- One at each end of a permanent-magnet rotor, to take the balancer's corrections; 6,000 a year.
- Shaft seat: 45 mm, straight-knurled steel. The ring is pressed on and must stay put at 1500 rpm and 120 °C.
- At the front, the ring fills the 6 mm between a 50 mm shaft shoulder and the rotor iron. At the rear it lies against the iron's other end.
- The iron is 80 mm across. Magnets on it reach 90 mm, and their ends must not be bridged by anything magnetic.
- The rotor is slid through a 92 mm stator bore during assembly.
- Corrections are made by adding material, without drilling the rotor iron.

A steel ring next to the magnets' ends would draw flux, so this one is aluminium 6061, turned and parted from tube. It is 6 mm thick to fill its gap and 80 mm across, level with the iron and well inside the stator bore.

Twelve 10 mm holes on a 66 mm circle hold balancing putty, π/4 x 10² x 6 = 471 mm³ each. A hole every 30 degrees lets the balancer split a correction between two neighbours.

The rotor's weight sets the size of the holes. With putty of about 2 g/cm³, a full hole gives 0.94 g x 33 mm = 31 g mm, and filling one side of the ring gives 3.73 times that, 116 g mm. The rotor weighs about 10 kg, and balance grade G2.5 at 1500 rpm lets 16 g mm per kg remain, or 80 g mm at each ring. The ring can thus bring an end that starts up to 116 + 80 = 196 g mm out within the grade, which for 5 kg is a centre of mass 0.04 mm off the axis. Holes of 5 mm would give a quarter as much, 29 g mm, only about a third of what may be left over anyway. The 10 mm holes leave 2 mm of wall outside them.

The bore is 44.94 mm, 0.06 mm under the seat. Aluminium outgrows steel: at 120 °C the ring opens by about 0.05 mm more than the shaft. Little of the plain press is then left, and the knurl's bite has to keep the ring from creeping. That is the weak point of choosing aluminium. Chamfers of 0.5 mm start the ring squarely on the shaft.

The model, in build123d:

```python
"""Balance ring."""

from build123d import *

LEAD_IN = 0.5
BALANCE_D, BALANCE_T, BALANCE_CIRCLE, BALANCE_HOLE, BALANCE_HOLES = 80, 6, 66, 10, 12
ROTOR_SEAT_D = 45
ROTOR_BORE = ROTOR_SEAT_D - 0.06  # pressed over a straight knurl
UP = (Align.CENTER, Align.CENTER, Align.MIN)

with BuildPart() as ring:
    Cylinder(BALANCE_D / 2, BALANCE_T, align=UP)
    Hole(ROTOR_BORE / 2)
    chamfer(ring.edges().filter_by(GeomType.CIRCLE), LEAD_IN)
    with PolarLocations(BALANCE_CIRCLE / 2, BALANCE_HOLES):  # for balancing putty
        Hole(BALANCE_HOLE / 2)

result = ring.part
```
